This piece joins a servo motor to a cycloidal reducer in a welding positioner's tilt drive, and closes the reducer's grease room. One per machine, 100 a year.

Datum is the reducer's rear face, 284 across. It has a 240 H7 bore and eight M8 threads on a 262 circle, the upper two 22.5° either side of the top. The motor's flange must stand 85 behind it. That flange is 180 square, with a 114.3 pilot 3 high and four 13.5 holes on a 200 circle, at 45° to the square.

The input gear's hub, 60 across, sits on the motor's shaft and runs in a 60 × 80 × 8 lip seal. Grease goes in at the top and drains at the bottom, through M10 × 1 fittings that must be reachable with the motor on.

Peak motor torque is about 52 N m. The complete drive, some 145 kg, is lifted by this piece on one M12 thread.

Two pilots on one axis, with a seal between them, make this a turned part. It starts as a sawn piece of solid C45 bar, 290 across: the seal's shoulder leaves only 68 open, so hollow bar would save little of the boring.

At the reducer's end a 239.96 pilot enters the bore by 10, with an O-ring groove round it. The flange is 282 across and 16 thick, with eight 9 holes for the M8 screws. Behind it the body narrows to 230, so the screw heads have room.

At the motor's end come the 114.34 register and then the 80 seat for the seal. From there on the inside opens to 160. That takes out weight and still leaves a wall 35 thick, which holds the four M12 threads, 24 deep, with 9 of steel outside them and 14 inside.

The same wall carries two 9 grease ways from end to end, 103 off the axis. Their mouths lie just outside the motor's square flange. On top, 46 from the datum, is the M12 lifting thread, which takes a DIN 580 eye bolt. The eye is 54 across and passes the flange by 3; with the thread at 30 from the datum it would strike the flange, only 14 away. The thread is 22 deep, for a shank of 20.5. A spot-face 32 across and 1.5 deep gives the collar the flat that the round body lacks. The hole stays blind, so no grease escapes: its point ends 3 short of the inside, and would break through if that opened to 170. The drive's centre of gravity lies some 3 to the reducer's side of the datum, so a strap round the reducer's case must share the lift and hold the drive level.

CAD program (build123d, mm):

```python
"""Tilt motor adapter."""

import functools
import math
from build123d import *

PINION_JOINT = ((120, 12, 0), (148, 2, 15))
TILT_RV = dict(name="RV-500N cycloidal reducer, 144:1, 4900 N m, output bearing 40 kN and 11 kN m", ratio=144, flange=325, flange_t=25, pilot=284, nose=20, rear=98, bore=240,
               output=220, face=50, pcd=304, screws=16, rear_pcd=262, hub=60, seal=(60, 80, 8), adapter=85, neck=230, room=160, ports=206, top=105, draw=(12, 130),
               joint=PINION_JOINT, dowel=(12, 26), grams=(20000, 35700, 1500))
ADAPTER_FLANGE = 16
ADAPTER_PILOT = 10
GREASE_PLUG, GREASE_PITCH, GREASE_DEPTH = (10, 8), 1, 10  # beside each motor a nipple at the top and a drain plug at the bottom
LIFT_Z, LIFT_DEPTH = -46, 22  # the M12 thread that lifts the tilt drive, whose centre of gravity lies about 49 nearer the pinion
LIFT_FACE = (32, 1.5)  # spot-face for the eye bolt's collar: diameter, depth
TILT_MOTOR = dict(name="AC servo motor 180 frame, 5.5 kW, 200 V, 40 A, 35 N m, 1500 rpm, with thermal protector, 24 V brake and absolute encoder", frame=180, flange_t=18, pilot=114.3,
                  pilot_h=3, pcd=200, screw=12, shaft=35, shaft_l=79, key=(10, 8, 50), stator=240, brake=65, encoder=40, cap=110, rotor=100, plug=(58, 150, 750), grams=(20500, 8500, 4500, 500))
PITCH = {3: 0.5, 4: 0.7, 5: 0.8, 6: 1, 8: 1.25, 10: 1.5, 12: 1.75, 16: 2, 20: 2.5}
CORE = {3: 2.5, 4: 3.3, 5: 4.2, 6: 5, 8: 6.8, 10: 8.5, 12: 10.2, 16: 14, 20: 17.5}
CLEAR = {3: 3.4, 4: 4.5, 5: 5.5, 6: 6.6, 8: 9, 10: 11, 12: 13.5, 16: 17.5, 20: 22}
LEAD_IN = 1
FIT = 0.04  # off a pilot that slides into an H7 bore


def polar(r, angle):
    return r * math.cos(math.radians(angle)), r * math.sin(math.radians(angle))


def circle(d, count, start=0):
    """Points on a bolt circle."""
    return [polar(d / 2, start + 360 * k / count) for k in range(count)]


def front(x, y, z):
    """A place whose own z points to +y, which is up on this piece."""
    return Plane((x, y, z), x_dir=(-1, 0, 0), z_dir=(0, 1, 0)).location


FLIP = Rot(180, 0, 0)


def turned(outline):
    """A body of revolution about z from its (radius, z) outline."""
    with BuildPart() as body:
        with BuildSketch(Plane.XZ):
            Polygon(*outline, align=None)
        revolve(axis=Axis.Z)
    return body.part


def ring(bore, d, length, z=0):
    return turned([(bore / 2, z), (d / 2, z), (d / 2, z + length), (bore / 2, z + length)])


@functools.cache
def tapped(d, depth):
    """A blind thread, down from z = 0, with the core hole three pitches deeper."""
    r, floor = CORE[d] / 2, -depth - 3 * PITCH[d]
    return turned([(0, 0), (d / 2, 0), (d / 2, -depth), (r, -depth), (r, floor), (0, floor - 0.6 * r)])


def adapter_outline(rv, motor):
    """Outside from the reducer's end to the motor's, then the inside back again; z = 0 bears on the reducer."""
    pilot, flange, neck, end = rv["bore"] / 2 - FIT / 2, rv["pilot"] / 2 - 1, rv["neck"] / 2, -rv["adapter"]
    register, seal, c = motor["pilot"] / 2 + FIT / 2, rv["seal"][1] / 2, LEAD_IN
    step = end + motor["pilot_h"] + 1
    lip = step + rv["seal"][2] + 0.5
    outside = [(pilot - c, ADAPTER_PILOT), (pilot, ADAPTER_PILOT - 2 * c), (pilot, 0), (flange, 0), (flange, -ADAPTER_FLANGE), (neck, -ADAPTER_FLANGE), (neck, end + c), (neck - c, end)]
    inside = [(register + c, end), (register, end + c), (register, step), (seal + 0.5, step), (seal, step + 1.5), (seal, lip), (seal - 6, lip), (seal - 6, lip + 6),
              (rv["room"] / 2, lip + 6), (rv["room"] / 2, ADAPTER_PILOT)]
    return outside, inside


ORING_GROOVE = (2.5, 4, 2.5)  # from the shoulder, width, depth


def grease_ports(rv):
    """The upper and the lower mouth in the adapter's motor end, z outward."""
    return [Pos(x, y, -rv["adapter"]) * FLIP for x, y in circle(rv["ports"], 2, rv["top"])]


def motor_adapter(rv, motor):
    outside, inside = adapter_outline(rv, motor)
    with BuildPart() as adapter:
        add(turned(outside + inside))
        add(ring(rv["bore"] - 2 * ORING_GROOVE[2], rv["bore"], ORING_GROOVE[1], ORING_GROOVE[0]), mode=Mode.SUBTRACT)
        with Locations(*circle(rv["rear_pcd"], 8, 22.5)):
            Hole(CLEAR[8] / 2)
        with Locations(*[Pos(x, y, -rv["adapter"]) * FLIP for x, y in circle(motor["pcd"], 4, 45)]):
            add(tapped(motor["screw"], 2 * motor["screw"]), mode=Mode.SUBTRACT)
        with Locations(*grease_ports(rv)):
            CounterBoreHole((GREASE_PLUG[0] - GREASE_PITCH) / 2, GREASE_PLUG[0] / 2, GREASE_DEPTH)
    return adapter.part


with BuildPart() as adapter:
    add(motor_adapter(TILT_RV, TILT_MOTOR))
    with Locations(front(0, TILT_RV["neck"] / 2 - LIFT_FACE[1], LIFT_Z)):
        Cylinder(LIFT_FACE[0] / 2, 5, align=(Align.CENTER, Align.CENTER, Align.MIN), mode=Mode.SUBTRACT)
        add(tapped(12, LIFT_DEPTH), mode=Mode.SUBTRACT)

result = adapter.part
```
